This carriage lowers a wafer load port's door by 340 mm and carries the slide that draws it back 55 mm. From the port plate's face (x), the port's middle (y) and the slide rail's seat (z), it rides on two size 15 guide blocks with faces at x 28, centred at y ±60, z −35; a ball nut with a 24 mm body and four M4 screws on a 32 mm circle, 30° to either side of the y direction, bears up at x 66, y 45, z −12, pushing with 600 N. On top sit a 15 mm rail from x 32 to 162 with M4 screws at 67 and 127, and a motor bracket with M4 screws at x 172, y ±12; the rail's block, 61 × 34 mm, needs stops, its centre running from x 71 to 126. Cables are tied on at −y; side brackets leave 250 mm; cleanroom; 120 a year.

The carriage joins an upright face, for the guide blocks, to a level one, for the slide. Milled from one piece of 6061, the two stay square without adjustment. It weighs about 0.75 kg, where steel would add 1.4 kg to what the lift carries. 

The upright is 164 × 57 × 12 mm and takes eight M4 screws into the blocks. The shelf is also 12 mm thick. It is wide over the ball nut and narrows to 48 mm under the motor bracket, with 20 mm radii where it steps in. The nut pushes 26 mm ahead of the upright: 600 N × 26 mm = 15.6 N m, about 11 MPa if 60 mm of the shelf's width carries it.

Two holes, 5.98 mm across, hold pressed 6 mm pins beside the rail. The slide's block meets them at both ends of its 55 mm stroke. Two 4.5 mm holes cross inside one corner, so a cable tie can loop through.

The model, in build123d:

```python
"""Door carriage. The port plate's face is at x = 4, the port's middle at y = 0 and the slide rail's seat at z = 700."""

from math import cos, radians, sin
from typing import NamedTuple
from build123d import *

PORTAL_X = (-106, -6)
WALL = PORTAL_X[1]
PORT_PLATE_X = (WALL, 4)
DOOR_RETRACT = 55
DROP_RAILS_AT = (-60, 60)
DROP_BLOCK_AT = 665
DROP_SCREW_AT = (70, 45)
DOOR_CARRIAGE_Z, RETRACT_RAIL_X, RETRACT_BLOCK_AT, RETRACT_MOTOR_FACE = (688, 700), (36, 166), 130, 180
BEAM_Z = (728, 758)
MOTOR_FOOT = 43  # from a lead screw's axis to the foot of its bracket
TIGHT = 0.02  # on the diameter of a press fit
TIE_HOLE = 4.5
ADD, CUT = Mode.ADD, Mode.SUBTRACT
ON_BASE, FROM_TOP = (Align.CENTER, Align.CENTER, Align.MIN), (Align.CENTER, Align.CENTER, Align.MAX)
WAYS = {"+X": (1, 0, 0), "-X": (-1, 0, 0), "+Y": (0, 1, 0), "-Y": (0, -1, 0), "+Z": (0, 0, 1), "-Z": (0, 0, -1)}


def mid(span):
    return (span[0] + span[1]) / 2


def size(span):
    return span[1] - span[0]


def about(middle, length):
    return middle - length / 2, middle + length / 2


def grown(span, by):
    return span[0] - by, span[1] + by


def grid(us, vs):
    return [(u, v) for u in us for v in vs]


def row(middle, pitch, count):
    return [middle + pitch * (k - (count - 1) / 2) for k in range(count)]


def circle(diameter, count, start=0, centre=(0, 0)):
    turns = [radians(start + 360 * k / count) for k in range(count)]
    return [(centre[0] + diameter / 2 * cos(a), centre[1] + diameter / 2 * sin(a)) for a in turns]


def across(axis, level):
    """The sketch plane square to an axis. Its two coordinates are y, z for X; x, z for Y; x, y for Z."""
    return {"X": Plane.YZ.offset(level), "Y": Plane.XZ.offset(-level), "Z": Plane.XY.offset(level)}[axis]


def seat(point, way="+Z", along=None):
    """A place whose z points the given way, and whose x lies along the other."""
    return Plane(point, WAYS[along or ("+Y" if way[1] == "X" else "+X")], WAYS[way]).location


def outline(corners):
    """A closed sketch through corners (u, v) or (u, v, radius)."""
    with BuildSketch(mode=Mode.PRIVATE) as sketch:
        Polygon(*[c[:2] for c in corners], align=None)
        for u, v, radius in (c for c in corners if len(c) == 3 and c[2]):
            fillet(sketch.vertices().sort_by_distance((u, v, 0))[0], radius)
    return sketch.sketch


def push(sketch, axis, span, mode=ADD):
    """Extrudes a flat sketch along an axis, over the span."""
    extrude(across(axis, span[0]) * sketch, amount=size(span), dir=WAYS["+" + axis], mode=mode)


def prism(axis, span, corners, mode=ADD):
    push(outline(corners), axis, span, mode)


def slab(axis, span, us, vs, corner=0, mode=ADD, at=((0, 0),)):
    """A rectangle with round corners, or a pattern of them, extruded along the axis."""
    with BuildSketch(mode=Mode.PRIVATE) as sketch:
        with Locations(*[(mid(us) + u, mid(vs) + v) for u, v in at]):
            RectangleRounded(size(us), size(vs), corner) if corner else Rectangle(size(us), size(vs))
    push(sketch.sketch, axis, span, mode)


def block(xs, ys, zs, mode=ADD):
    slab("Z", zs, xs, ys, 0, mode)


def boss(axis, span, diameter, at=((0, 0),), mode=ADD):
    with BuildSketch(mode=Mode.PRIVATE) as sketch:
        with Locations(*at):
            Circle(diameter / 2)
    push(sketch.sketch, axis, span, mode)


def bore(axis, span, diameter, at=((0, 0),)):
    boss(axis, span, diameter, at, CUT)


def drill_blind(at, diameter, deep):
    """A hole that ends in the drill's point."""
    with Locations(at * Pos(0, 0, -deep)):
        Cylinder(diameter / 2, deep, align=ON_BASE, mode=CUT)
        Cone(0, diameter / 2, 0.3 * diameter, align=FROM_TOP, mode=CUT)


CLEARANCE = {2: 2.4, 2.5: 2.9, 3: 3.4, 4: 4.5, 5: 5.5, 6: 6.6, 8: 9}
HEADS = {  # across, high, key
    "Cap": {2: (3.8, 2, 1.5), 2.5: (4.5, 2.5, 2), 3: (5.5, 3, 2.5), 4: (7, 4, 3), 5: (8.5, 5, 4), 6: (10, 6, 5), 8: (13, 8, 6)},
    "Button": {3: (5.7, 1.65, 2), 4: (7.6, 2.2, 2.5), 5: (9.5, 2.75, 3), 6: (10.5, 3.3, 4), 8: (14, 4.4, 5)},
    "Countersunk": {3: (6.72, 1.86, 2), 4: (8.96, 2.48, 2.5), 5: (11.2, 3.1, 3), 6: (13.44, 3.72, 4)},
    "Set": {3: (3, 0, 1.5), 4: (4, 0, 2), 5: (5, 0, 2.5)},
}
CLINCH_SHANK = 5.4


class Screws(NamedTuple):
    """A pattern of like screws. grip: what they pass before their thread; sunk: the counterbore; nuts: the sheet that carries clinch nuts."""
    head: str
    d: float
    length: float
    grip: float
    sunk: float
    nuts: float
    places: tuple

    def at(self, *frames):
        return self._replace(places=tuple(frame * place for frame in frames for place in self.places))

    def far(self):
        """The same pattern at the other end of the machine."""
        planes = [Plane(place) for place in self.places]
        return self._replace(places=tuple(Plane((p.origin.X, -p.origin.Y, p.origin.Z), z_dir=(p.z_dir.X, -p.z_dir.Y, p.z_dir.Z)).location for p in planes))


def screws(head, d, length, way, level, spots, grip, sunk=0, nuts=0):
    """Screws whose heads look the given way and bear at that level."""
    return Screws(head, d, length, grip, sunk, nuts, tuple(seat(across(way[1], level).from_local_coords(spot), way) for spot in spots))


def clear(*patterns):
    """Clearance holes, with their counterbores and countersinks."""
    for s in patterns:
        wide, high, _ = HEADS[s.head][s.d]
        with Locations(*s.places):
            Cylinder(CLEARANCE[s.d] / 2, s.length, align=FROM_TOP, mode=CUT)
            if s.sunk:
                Cylinder((wide + (1 if s.d > 3 else 0.5)) / 2, s.sunk, align=ON_BASE, mode=CUT)
            if s.head == "Countersunk":
                Cone(s.d / 2, wide / 2, high, align=FROM_TOP, mode=CUT)


def tap(*patterns, past=3):
    """Tapped holes through a wall, or the holes for its clinch nuts."""
    for s in patterns:
        with Locations(*[place * Pos(0, 0, -s.grip) for place in s.places]):
            Cylinder((CLINCH_SHANK if s.nuts else s.d) / 2, s.length - s.grip + past, align=FROM_TOP, mode=CUT)


class Guide(NamedTuple):
    """A profile rail guide: x runs along the rail, z = 0 is its bed."""
    rail_wide: float
    rail_high: float
    wide: float
    long: float
    high: float
    under: float
    holes: tuple  # of the block: along, across
    screw: float
    rail_screw_long: float
    rail_sunk: float
    pitch: float


GUIDE_15 = Guide(15, 15, 34, 61, 28, 4.3, (26, 26), 4, 16, 5.3, 60)


def rail_screws(guide, length):
    """The loads are light: on a rail with more than two holes, every second or third takes a screw, and those between are capped flush."""
    grip = guide.rail_high - guide.rail_sunk
    holes = row(0, guide.pitch, int((length - guide.rail_wide) // guide.pitch) + 1)
    return screws("Cap", guide.screw, guide.rail_screw_long, "+Z", grip, grid(holes[::3 if len(holes) % 3 == 1 else 2] if len(holes) > 2 else holes, [0]), grip, guide.rail_sunk)


def block_screws(guide, length, grip, sunk=0):
    return screws("Cap", guide.screw, length, "+Z", guide.high + grip, grid(about(0, guide.holes[0]), about(0, guide.holes[1])), grip, sunk)


DROP_BLOCK_SEATS = [seat((PORT_PLATE_X[1], y, DROP_BLOCK_AT), "+X", "+Z") for y in DROP_RAILS_AT]
RETRACT_RAIL_SEAT, RETRACT_BLOCK_SEAT = Pos(mid(RETRACT_RAIL_X), 0, DOOR_CARRIAGE_Z[1]), Pos(RETRACT_BLOCK_AT, 0, DOOR_CARRIAGE_Z[1])
RETRACT_MOTOR_SEAT = seat((RETRACT_MOTOR_FACE, 0, mid(BEAM_Z)), "-X", "-Z")
DROP_NUT_SEAT = Pos(*DROP_SCREW_AT, DOOR_CARRIAGE_Z[0])
CORNER_HOLES, CORNER_HOLE_DEEP = [seat((118, -74, mid(DOOR_CARRIAGE_Z)), "+X"), seat((110, -82, mid(DOOR_CARRIAGE_Z)), "-Y")], 11  # they cross, for the carriage's tie


def stop_seats(guide, runner, stroke, pin):
    """Two pins beside a rail, which the block meets at the ends of its stroke."""
    return [runner * Pos(x, (guide.wide - pin) / 2 - 0.5, 0) for x in grown(stroke, (guide.long + pin) / 2)]


RETRACT_STOPS = stop_seats(GUIDE_15, RETRACT_BLOCK_SEAT, (-DOOR_RETRACT, 0), 6)
BALL_NUT_SCREWS = screws("Cap", 4, 20, "-Z", -10, [*circle(32, 2, 60), *circle(32, 2, 120)], 10)
RETRACT_BRACKET_SCREWS = screws("Countersunk", 4, 20, "+X", MOTOR_FOOT + 12, grid(about(0, 24), [4]), 12).at(RETRACT_MOTOR_SEAT)
DOOR_CARRIAGE_SCREWS = block_screws(GUIDE_15, 16, 12).at(*DROP_BLOCK_SEATS)


def pin_holes(seats, d, deep):
    with Locations(*seats):
        Cylinder(d / 2, deep, align=FROM_TOP, mode=CUT)


back, top, corner = PORT_PLATE_X[1] + GUIDE_15.high, DOOR_CARRIAGE_Z[1], CORNER_HOLES[0].position.X
with BuildPart() as piece:
    block((back, back + 12), about(0, 164), (DROP_BLOCK_AT - 22, top))
    prism("Z", DOOR_CARRIAGE_Z, [(back, -82), (corner, -82), (corner, -24, 20), (RETRACT_MOTOR_FACE + 4, -24, 4), (RETRACT_MOTOR_FACE + 4, 24, 4), (130, 24, 20), (92, 72, 10), (back + 12, 82), (back, 82)])
    bore("Z", DOOR_CARRIAGE_Z, 24, [DROP_SCREW_AT])
    for at in CORNER_HOLES:
        drill_blind(at, TIE_HOLE, CORNER_HOLE_DEEP)
    clear(DOOR_CARRIAGE_SCREWS, RETRACT_BRACKET_SCREWS)
    tap(BALL_NUT_SCREWS.at(DROP_NUT_SEAT), rail_screws(GUIDE_15, size(RETRACT_RAIL_X)).at(RETRACT_RAIL_SEAT), past=6)
    pin_holes(RETRACT_STOPS, 6 - TIGHT, size(DOOR_CARRIAGE_Z))

result = piece.part
```
